Three knobs on a radio accessory each need a hard core that grips a 6.35 mm shaft; two of the shafts are acetal and one is steel. That makes 9,000 a year.

The knob is pressed from phenolic resin round this part, 20.6 mm in diameter and 14.5 mm long, closed at the front. From the knob's rear face:
- the shaft's end reaches 10.0 mm;
- on one of the three, a 9.5 mm threaded bushing of the control behind reaches 0.9 mm into the knob;
- an M3 × 6 set screw, from one side, has its axis at 6.5 mm. It is tightened again and again over the years.

Torque is up to 50 N mm. The knob's flutes are 1.2 mm deep, and the resin must keep at least 2.5 mm of wall under them. Indoor use, dry hands.

Phenolic resin is too brittle to hold a thread that is used often, so the core is metal. C360 brass turns and taps easily.

It is a ring, knurled outside, with a 6.4 mm bore, which slides on a 6.35 mm shaft. At 12.7 mm outside, the wall is 3.15 mm, and that gives the M3 screw six threads. The resin round it keeps at least 2.6 mm under the flutes.

The ring runs from 1.5 to 10.5 mm in front of the knob's rear face. Starting at 1.5 clears the control's bushing, and ending at 10.5 gives the shaft's end 0.5 mm of room.

The cross hole goes through one wall only, at 6.5 mm. It is drilled and tapped after the knob has been pressed, so no resin gets into the thread. The screw then stands in both brass and resin, and keys the knob to its core.

The model, in OpenSCAD:

```openscad
// Knob bush.

$fn = 96;

KNOB_D = 20.6;
KNOB_BORE = 6.4;
KNOB_DEEP = 10.5;
RECESS_L = 1.5;
KNOB_BUSH_D = 12.7;
SET_D = 3;
SET_Z = 6.5;

eps = 0.01;

module set_hole() {
    translate([0, 0, SET_Z])
        rotate([0, 90, 0])
            cylinder(d = SET_D, h = KNOB_D);
}

// Knurled and moulded in, then drilled and tapped for the set screw through the knob's hole
module bush() {
    difference() {
        translate([0, 0, RECESS_L])
            cylinder(d = KNOB_BUSH_D, h = KNOB_DEEP - RECESS_L);
        translate([0, 0, RECESS_L - eps])
            cylinder(d = KNOB_BORE, h = KNOB_DEEP - RECESS_L + 2 * eps);
        set_hole();
    }
}

bush();
```
